Inside a drone's plastic housing, two walls meet at 66°. A rotor arm's fork bolts to one and a frame plate to the other. This block joins them, metal to metal, through spacers in the walls.

Distances run along each inner wall face from the corner; heights are from arm level.

- Fork wall: M5 bolts at 11 and 29 mm, heights ±19 mm. This pattern is turned 1.7° about the arm's axis, its upper row away from the corner.
- Plate wall: M5 bolts at 25 and 48 mm, heights −22 and 20 mm.
- A cable passes each wall at arm level, at 25 mm (fork) and 33 mm (plate). Its grommet has a 23 mm lip inside.
- The housing's deck is 29.5 mm above arm level and its rim 33 mm below. Both walls lean inward by 2° toward the top.

Full rotor thrust, 150 N at 537 mm from the fork wall, pulls on one row of fork bolts.

This corner needs 2,000 a year. Three others differ only by mirror image and, at the front, by a fork pattern that isn't turned, so a shared tool is welcome.

The moment is 150 N × 537 mm = 81 N·m. Over rows 38 mm apart that is 2,120 N, or 1,060 N per bolt.

I use a die-cast A380 cup: two legs, 54 mm along the plate wall and 42 mm along the fork wall, closed by webs 2.4 mm thick above and below. The webs keep the 66° corner from opening, and the block is 54 mm high, so it fits under the deck.

The legs are 6.5 mm thick at the bolt rows, giving M5 threads in which 1,060 N makes only about 10 MPa of shear. A middle band 28 mm high is thinned to 2.4 mm, where 25 mm holes clear the grommets' lips.

The casting is symmetrical in height and carries no holes. Drilling and tapping in a jig gives this corner its own hole pattern, so the same casting can serve the others.

Sharp inner edges where the webs and the thinned band meet the legs would invite hot tears and fatigue cracks, so they have 1.5 mm radii, over half the webs' thickness. The cable holes are drilled 4.1 mm deep, so that no sliver of a radius hangs over a grommet.

The model, in CadQuery:

```python
"""Rear right corner block.

The end wall is the fork wall, the back wall is the plate wall.
Origin: the walls' inner corner, 1.6 mm above arm level. x points into the housing, midway between the walls,
y toward the plate wall, and z down along the corner.
"""

import math
import cadquery as cq

HINGE_X, HINGE_Y = 165, 203  # on the arm's axis, 22 mm outside the fork wall
SWEEP = 24
DIHEDRAL = 2
REAR_ROLL = 1.7
FORK_BACK = -22
BLOCK_LEGS, BLOCK_HALF, BLOCK_WAIST, BLOCK_PAD, BLOCK_WALL, BLOCK_RISE = (54, 42), 27, 14, 6.5, 2.4, 1.6
BLOCK_FILLET = 1.5  # on the cup's inner edges, against hot tears and fatigue cracks
FORK_BOLTS = [(y, z) for z in (-19, 19) for y in (-4, 14)]
WIRE_WAY = 25
HOUSING_BACK = 165
BOLTED_WALL = 4.5
TRUNK_X = 118
FRAME_BOLTS = [(side * x, z) for side in (1, -1) for z in (-22, 20) for x in (103, 126)]


def tan(degrees):
    return math.tan(math.radians(degrees))


CENTRE = [(0, 0)]
INSIDE = cq.Location((0, 0, -BOLTED_WALL))


def arm_frame(side):
    """In its housing: x along the arm, z up."""
    sweep = cq.Location((side * HINGE_X, HINGE_Y, 0), (0, 0, 1), 90 - side * (90 - SWEEP))
    return sweep * cq.Location((0, 0, 0), (0, 1, 0), -DIHEDRAL)


def hinge_frame(front, side):
    """In its housing: x along the arm, y along the fork wall toward the corner. One fork serves both sides, turned over."""
    return arm_frame(side) * cq.Location((0, 0, 0), (1, 0, 0), 90 + side * (90 - (0 if front else REAR_ROLL)))


def fork_foot(front, side):
    """In its housing: z out of the end wall."""
    return hinge_frame(front, side) * cq.Plane.named("YZ", (FORK_BACK, 0, 0)).location


def corner_frame(side):
    """In a housing, where end wall and back wall meet inside: x halves their angle, y leans toward the back wall."""
    back, end = (cq.Plane(wall * INSIDE) for wall in (BACK_WALL, fork_foot(True, side)))
    up = cq.Vector(0, 0, 1)
    edge = back.zDir.cross(end.zDir)
    corner = (
        end.zDir.cross(up) * back.origin.dot(back.zDir)
        + up.cross(back.zDir) * end.origin.dot(end.zDir)
        + edge * BLOCK_RISE
    ) * (1 / edge.z)
    return cq.Plane(corner, (back.zDir + end.zDir) * -1, edge).location


BACK_WALL = cq.Location((0, HOUSING_BACK, 0), (1, 0, 0), 90 - DIHEDRAL)  # z out of the housing, through the plate wall


def corner_block_casting():
    """A three-cornered cup that ties a hinge fork to a side plate, metal on metal."""
    slope = cq.Plane(corner_frame(1).inverse * BACK_WALL).zDir
    across, along = -slope.x, slope.y

    def on_leg(leg, length, inward=0):
        return (length * along + inward * across, leg * (length * across - inward * along))

    def hollow(wall):
        return [(wall / across, 0), on_leg(-1, 90, wall), on_leg(1, 90, wall)]

    def wedge(plan, half, radius=0):
        low = half - 51 * tan(1)
        profile = [(-1, -low), (50, -half), (50, half), (-1, low)]
        part = (
            cq.Workplane("XY").polyline(plan).close().extrude(40, both=True)
            .intersect(cq.Workplane("XZ").polyline(profile).close().extrude(100, both=True))
        )
        if radius:  # on all edges but those of the open end, at x = 50
            part = part.edges("not >X").fillet(radius)
        return part

    back, end = BLOCK_LEGS
    outside = wedge([on_leg(1, 3.5), on_leg(-1, 3.5), on_leg(-1, end), on_leg(-1, end, BLOCK_PAD + 1), on_leg(1, back, BLOCK_PAD + 1), on_leg(1, back)], BLOCK_HALF)
    return (
        outside
        .cut(wedge(hollow(BLOCK_PAD), BLOCK_HALF - BLOCK_WALL, BLOCK_FILLET))
        .cut(wedge(hollow(BLOCK_WALL), BLOCK_WAIST, BLOCK_FILLET))
    )


def corner_block_drillings(front, side):
    """For each leg: the frame of its face, its tapped holes and its way for the leads."""
    own = corner_frame(side).inverse
    return [(own * fork_foot(front, side) * INSIDE, FORK_BOLTS, CENTRE), (own * BACK_WALL * INSIDE, [p for p in FRAME_BOLTS if p[0] * side > 0], [(side * TRUNK_X, 0)])]


front = False
side = -1

depth, tip = BLOCK_PAD + 3.5, BLOCK_PAD + 4.7
drill = (
    cq.Workplane("XZ")
    .polyline([(0, 0), (5 / 2, 0), (5 / 2, -depth), (4.2 / 2, -depth), (4.2 / 2 - (tip - depth) * tan(59), -tip), (0, -tip)])
    .close()
    .revolve(360, (0, 0, 0), (0, 1, 0))
    .val()
)

block = corner_block_casting()
for frame, bolts, leads in corner_block_drillings(front, side):
    face = cq.Workplane(cq.Plane(frame))
    block = block.cut(face.pushPoints(bolts).eachpoint(lambda place: drill.moved(place), True))
    block = block.cut(
        cq.Workplane(cq.Plane(frame)).pushPoints(leads).circle(WIRE_WAY / 2)
        .extrude(-BLOCK_WALL - BLOCK_FILLET - 0.2)  # through the band's fillets too
    )

result = block
```
